The end of a drone's wing tube works hardest at the second rib. The rib is plywood, and the hole for the tube's sleeve leaves little wood above and below. This part reinforces it.

Datum: spar line and chord plane; x forward, z up, in mm.

- It lies on the rib's inboard face, 238 mm from the root.
- Sleeve: 30 mm outside, centred on (12.1, 1.5). It pushes up or down with up to 3.5 kN in a hard landing.
- Two 6 mm plywood spars are centred on x = 38 and −13. The load has to reach them and the rib.
- At the sleeve, the inner faces of the skins lie about 24 mm above and 18 mm below the chord plane.
- It is closed in for life, at −10 to 60 °C.
- 400 a year.

At 3.5 kN the thin wood round the hole needs a metal ring. I fill the whole space between the spars, 44.8 mm, so the plate's ends can be glued to both spars and its face to the rib.

It is laser-cut from 3 mm 6061-T6. Beside the 30.3 mm hole, 6.8 and 7.7 mm of metal remain. The spars hold the plate at its ends, so it bends, and the strip under the hole is pulled hardest when the sleeve pushes down. Half the load at 22.4 mm makes 1,750 × 22.4 = 39,200 N mm, or 1,080 N in the strips above and under the hole, 36.3 mm apart. The sleeve also wedges the hole open, which adds about 580 N. The stress is 1,660/(4.5 × 3) = 123 MPa, under half of a yield of about 275. The glued-in sleeve keeps the strip from bending by itself. Bearing on the sleeve is 3,500/(30 × 3) = 39 MPa.

The upper and lower edges follow the skins at 0.1 mm, which keeps about 4.5 mm of metal at the narrowest place, under the hole. The hole leaves 0.15 mm all round the sleeve for glue.

The glue to the wood is the weak point. The plate's ends give only 250 mm² on the spars, and its face about 1,100 mm² on the rib: 3,500/1,350 = 2.6 MPa, about what birch plywood bears between its plies. That alone would leave no margin, so each end also gets a fillet of thickened epoxy on the inboard side, 10 mm along the spar and 6 mm across the plate. It is laid before the sleeve goes in, and just clears the hole. It stops 2 mm short of both skins, which are ABS and have to grow past the spars in the sun. The two fillets add 760 mm² on the spars and bring the stress down to 3,500/2,110 = 1.7 MPa, about two thirds of what the plywood bears.

The part in build123d (millimetres):

```python
"""Doubler for the wing's second rib, here called the pylon rib. Drawn flat: x forward, y up from the chord plane (the brief's z), z through the plate from its middle."""

import math
from collections import namedtuple
from build123d import *

BOND = 0.1
PLY, HEAVY_PLY = 6, 12
Panel = namedtuple("Panel", "root tip nose tail wall upper lower")
WING_UPPER = ((0, 0), (0.008, 1.2), (0.03, 2.5), (0.08, 4.1), (0.15, 5.5), (0.24, 6.6), (0.35, 7.1), (0.47, 6.8), (0.6, 5.7), (0.72, 4.144))
WING_LOWER = ((0, 0), (0.008, 1.1), (0.03, 2.2), (0.08, 3.6), (0.15, 4.7), (0.24, 5.4), (0.34, 5.55), (0.44, 5.152))
WING = Panel(0, 1060, (180, 61), (-221, -150), 2, WING_UPPER, WING_LOWER)
EDGE = 1  # half the thickness of a trailing edge
WING_ROOT, DIHEDRAL, INCIDENCE = (-625, 158, -27), 1.7, 2.5
PYLON_RIB = (238, HEAVY_PLY)
SPAR_X = (38, -13)
NOSE_BEAD = 9
DOUBLER_T = 3
PYLON_DOUBLER = (PYLON_RIB[0] - BOND - DOUBLER_T, DOUBLER_T)
JOINER_X = -613
JOINER_Z = -18
SLEEVE_D = 30
X, Y, Z = Vector(1, 0, 0), Vector(0, 1, 0), Vector(0, 0, 1)


def spot(origin, z_dir, x_dir=None):
    """A place with its z along z_dir, and its x as near to x_dir as can be."""
    z = Vector(z_dir).normalized()
    x = Vector(x_dir) if x_dir else (X if abs(z.X) < 0.9 else Y)
    return Location(Plane(Vector(origin), x_dir=x - z * x.dot(z), z_dir=z))


def point(place, x=0, y=0, z=0):
    return (place * Pos(x, y, z)).position


def way(place, direction):
    return point(place, *direction) - place.position


def curve(points, start, end):
    ways = [start.normalized() * (points[1] - points[0]).length, end.normalized() * (points[-1] - points[-2]).length]
    return Edge.make_spline(points, ways, parameters=list(range(len(points))), scale=False)


def lines(*points):
    return [Edge.make_line(a, b) for a, b in zip(points, points[1:])]


def edges_at(panel, s):
    """x of the leading and the trailing edge at a station."""
    t = (s - panel.root) / (panel.tip - panel.root)
    return [a + (b - a) * t for a, b in (panel.nose, panel.tail)]


def aft_slope(table):
    return table[-1][1] / 100 / (1 - table[-1][0])


def foil_points(panel, s, side, inset=0, swell=1, ends=None):
    """One side of a section from the leading edge to where it runs straight, and the end of that straight."""
    nose, tail = ends or edges_at(panel, s)
    table, chord = panel.upper if side > 0 else panel.lower, nose - tail
    slope = aft_slope(table) * swell
    outer = [Vector(nose - f * chord, s, side * (h * swell * chord / 100 + EDGE * min(1, (f / 0.08) ** 0.5))) for f, h in table]
    normals = [-X, *(Y.cross((b - a).normalized() + (c - b).normalized()).normalized() * -side for a, b, c in zip(outer, outer[1:], outer[2:])),
               Vector(slope, 0, -side).normalized()]
    drop = inset * math.hypot(1, slope) - EDGE
    end = Vector(tail + drop / slope, s, 0) if drop > 0 else Vector(tail, s, -side * drop)
    return [p + n * inset for p, n in zip(outer, normals)], end


def foil_edges(panel, s, side, inset=0, **shape):
    points, end = foil_points(panel, s, side, inset, **shape)
    return [curve(points, Z * side, end - points[-1]), Edge.make_line(points[-1], end)]


def foil(panel, s, inset=0):
    edges = [*foil_edges(panel, s, 1, inset), *foil_edges(panel, s, -1, inset)]
    ends = edges[1] @ 1, edges[3] @ 1
    return Face(Wire(edges if ends[0] == ends[1] else [*edges, *lines(*ends)]))


def rib_outline(panel, rib, inset, rear, bead=False):
    """The section at the rib's smaller face, cut off square at rear, and behind the nose bead."""
    s = rib[0] + rib[1]
    with BuildSketch() as outline:
        add(spot((0, s, 0), -Y, X).inverse() * foil(panel, s, inset))
        if rear:
            with Locations((rear, 0)):
                Rectangle(300, 80, align=(Align.MAX, Align.CENTER), mode=Mode.SUBTRACT)
        if bead:
            with Locations((edges_at(panel, s)[0] - NOSE_BEAD - BOND, 0)):
                Rectangle(300, 80, align=(Align.MIN, Align.CENTER), mode=Mode.SUBTRACT)
    return outline.sketch


def in_rib(rib, at):
    """Where a line across the aircraft through a point meets a wing rib."""
    local = WING_PLACE.inverse()
    p, along = point(local, *at), way(local, Y)
    p += along * ((rib[0] + rib[1] / 2 - p.Y) / along.Y)
    return p.X, p.Z


def sleeve_hole(rib):
    return *in_rib(rib, (JOINER_X, 0, JOINER_Z)), SLEEVE_D + 0.5


WING_PLACE = Pos(*WING_ROOT) * Rot(DIHEDRAL, 0, 0) * Rot(0, -INCIDENCE, 0)
rib = PYLON_DOUBLER

# On assembly both ends get a fillet of thickened epoxy on the inboard side: 10 along the spar, 6 across the plate, 2 short of the skins

with BuildPart() as doubler:
    with BuildSketch():
        add(rib_outline(WING, rib, WING.wall + BOND, None))
        with Locations((sum(SPAR_X) / 2, 0)):
            Rectangle(SPAR_X[0] - SPAR_X[1] - PLY - 2 * BOND, 80, mode=Mode.INTERSECT)
        with Locations(sleeve_hole(rib)[:2]):
            Circle(SLEEVE_D / 2 + 0.15, mode=Mode.SUBTRACT)
    extrude(amount=DOUBLER_T / 2, both=True)

result = doubler.part
```
